- Job: the fixed axle on which a suspension arm swings ±10°.
- It stands between two steel plates, 20 thick, whose inner faces are 386 apart. Each has a 20.5 hole for an M20 x 50 bolt from outside.
- A hardened washer, 3 thick, lies inside each plate.
- The arm turns on two flanged polyurethane bushes of 40 bore. Their middles are 144 either side of the shaft's middle, and they measure 379.6 over their flanges.
- The bolts must clamp hard without pinching the bushes.
- Worst load: braking pulls 17 kN sideways on the arm, 400 out, which presses the two bushes in opposite directions.
- Wet and salty; 1,600 a year.

The shaft is both axle and distance piece. At 380 mm it fills the gap between the washers and is 0.4 mm longer than the bushes over their flanges. The bolts can therefore clamp steel on steel while the arm still turns.

Bright C45 bar of 40 mm already has the size and surface the bushes want, so only the ends are worked. They are faced, chamfered 1 mm to lead the bushes on, then drilled and tapped M20. Zinc plating keeps rust out of the bores.

Braking makes a couple of 17 x 0.4 = 6.8 kN m. Over the 406 mm between the plates' middles that is about 17 kN at each end, and roughly 1 kN m in the shaft under a bush. On 6,280 mm³ it gives 158 MPa.

The bolt passes 23 mm of plate and washer and leaves 27 mm in the shaft. I tap 36 mm deep, so that it can't bottom before it clamps, and drill to 46.

The model, in build123d:

```python
"""Pivot shaft."""

from build123d import *

PIVOT_L = 380
PIVOT_D = 40
PIVOT_BOLT = 20
PITCH = {3: 0.5, 4: 0.7, 5: 0.8, 6: 1, 8: 1.25, 10: 1.5, 12: 1.75, 14: 2, 16: 2, 20: 2.5}
FLIP = Rot(180, 0, 0)
PIVOT_TAP, PIVOT_DRILL = 36, 46

with BuildPart() as part:
    Cylinder(PIVOT_D / 2, PIVOT_L)
    chamfer(part.edges().filter_by(GeomType.CIRCLE), 1)
    with Locations(Pos(0, 0, PIVOT_L / 2), FLIP * Pos(0, 0, PIVOT_L / 2)):
        CounterBoreHole((PIVOT_BOLT - PITCH[PIVOT_BOLT]) / 2, PIVOT_BOLT / 2, PIVOT_TAP, PIVOT_DRILL)

result = part.part
```
